Behind a motor's rear bearing sits a wave spring, and this part closes it in; the part also stops the encoder's body from turning. Take the cap's seat on the housing as zero, rearward positive. The housing offers an 82 mm seat with four M4 threads at 35 mm radius, on the diagonals, and a bearing bore of 52.02 mm in front of it. The bearing's rear face is at -8.5 mm, and the spring, which presses with 100 to 160 N on the outer 4 mm of that face, needs 3.5 mm of length. The encoder's nose, 42 mm across, reaches forward to -2.5 mm. Its thin steel flexure must be held at +7 mm by M3 screws at (39.5, -19) and (-39.5, 19), free of everything else. It runs at up to about 110 °C; 8,000 a year are wanted.

Spigot, plate and two posts in one piece suit a die casting in A380. The seat and spigot are then turned, because their distance sets the spring's force.

The spigot is 5 mm long: 8.5 mm to the bearing less 3.5 for the spring. At 51.97 mm it fits the bearing's bore and so centres the cap, and with it the flexure, on the shaft. The central hole is 44 mm across at mid-length, with draft. It clears the encoder's nose by 0.9 mm a side and leaves an end face about 4 mm wide for the spring.

The plate is 3.5 mm thick. Four screws share at most 160 N, so stiffness is no concern. Two ears reach past the seat's edge to posts 8 mm across, whose tips stand at 7 mm. A button head on the plate ends at 3.5 + 2.2 = 5.7 mm, so the flexure passes 1.3 mm above the cap screws.

The part in build123d (millimetres):

```python
"""Bearing cap."""

import functools
import math
from build123d import *

CORE_DRAFT = 3
STOCK = 0.5  # on the machined faces of castings
NOSE_R = 0.4  # inside corners of turned pieces
CLEAR = {3: 3.4, 4: 4.5, 5: 5.5, 6: 6.6}
REAR_BEARING, REAR_BEARING_Z = (25, 52, 15), 118.5
WAVE_H = 3.5
CAP_SEAT_Z = 142
CAP_SEAT_D = 82
CAP_T, CAP_BORE_D, CAP_SPIGOT_D, CAP_SCREW_R = 3.5, 44, 51.97, 35
CAP_SPIGOT_L = CAP_SEAT_Z - (REAR_BEARING_Z + REAR_BEARING[2] + WAVE_H)
FLEXURE_Z = 149
OUTER_LEG_R = 39.5
OUTER_LEG_EYE = -19
CAP_POST_D = 8


def polar(radius, degrees):
    return radius * math.cos(math.radians(degrees)), radius * math.sin(math.radians(degrees))


def circle_of(radius, count, start=0):
    return [polar(radius, start + 360 * k / count) for k in range(count)]


CAP_SCREWS = circle_of(CAP_SCREW_R, 4, 45)
FLEXURE_SCREWS = [(side * OUTER_LEG_R, side * OUTER_LEG_EYE) for side in (1, -1)]


def outline(corners):
    """A closed sketch through corners (x, y) or (x, y, radius)."""
    with BuildSketch() as sketch:
        Polygon(*[corner[:2] for corner in corners], align=None)
        for x, y, *radius in corners:
            if radius and radius[0]:
                fillet(sketch.vertices().sort_by_distance((x, y, 0))[0], radius[0])
    return sketch.sketch


def section(corners):
    """A half section through corners (r, z) or (r, z, radius), to be revolved about Z."""
    return Plane.XZ * outline(corners)


@functools.cache
def bearing_cap_casting():
    """z = 0 is the face that seats on the housing"""
    tip, spigot, rim, bore = -CAP_SPIGOT_L - STOCK, CAP_SPIGOT_D / 2 + STOCK, CAP_SEAT_D / 2, CAP_BORE_D / 2
    with BuildPart() as cap:
        revolve(section([(bore - 0.3, tip), (spigot, tip), (spigot + 0.2, -STOCK, 0.8), (rim, -STOCK), (rim - 0.2, CAP_T, 0.8), (bore + 0.3, CAP_T, 0.8)]), Axis.Z)
        # two ears with the posts for the encoder's flexure
        with BuildSketch(Plane.XY.offset(-STOCK)):
            for x, y in FLEXURE_SCREWS:
                SlotCenterPoint((0.9 * x, 0.9 * y), (x, y), CAP_POST_D + 3)
        extrude(amount=CAP_T + STOCK, taper=CORE_DRAFT)
        with Locations(*[(x, y, CAP_T - 1) for x, y in FLEXURE_SCREWS]):
            Cone(CAP_POST_D / 2 + 0.3, CAP_POST_D / 2, FLEXURE_Z - CAP_SEAT_Z - CAP_T + 1, align=(Align.CENTER, Align.CENTER, Align.MIN))
    return cap.part


CAP_PROFILE = [(CAP_SPIGOT_D / 2 - 0.3, -CAP_SPIGOT_L), (CAP_SPIGOT_D / 2, 0.3 - CAP_SPIGOT_L), (CAP_SPIGOT_D / 2, 0, NOSE_R)]

with BuildPart() as cap:
    add(bearing_cap_casting())
    revolve(section([(0, -CAP_SPIGOT_L - 1), (0, -CAP_SPIGOT_L), *CAP_PROFILE, (CAP_SEAT_D, 0), (CAP_SEAT_D, -CAP_SPIGOT_L - 1)]), Axis.Z, mode=Mode.SUBTRACT)
    with Locations(*CAP_SCREWS):
        Hole(CLEAR[4] / 2)
    with Locations(*FLEXURE_SCREWS):
        Hole(1.5)

result = cap.part
```
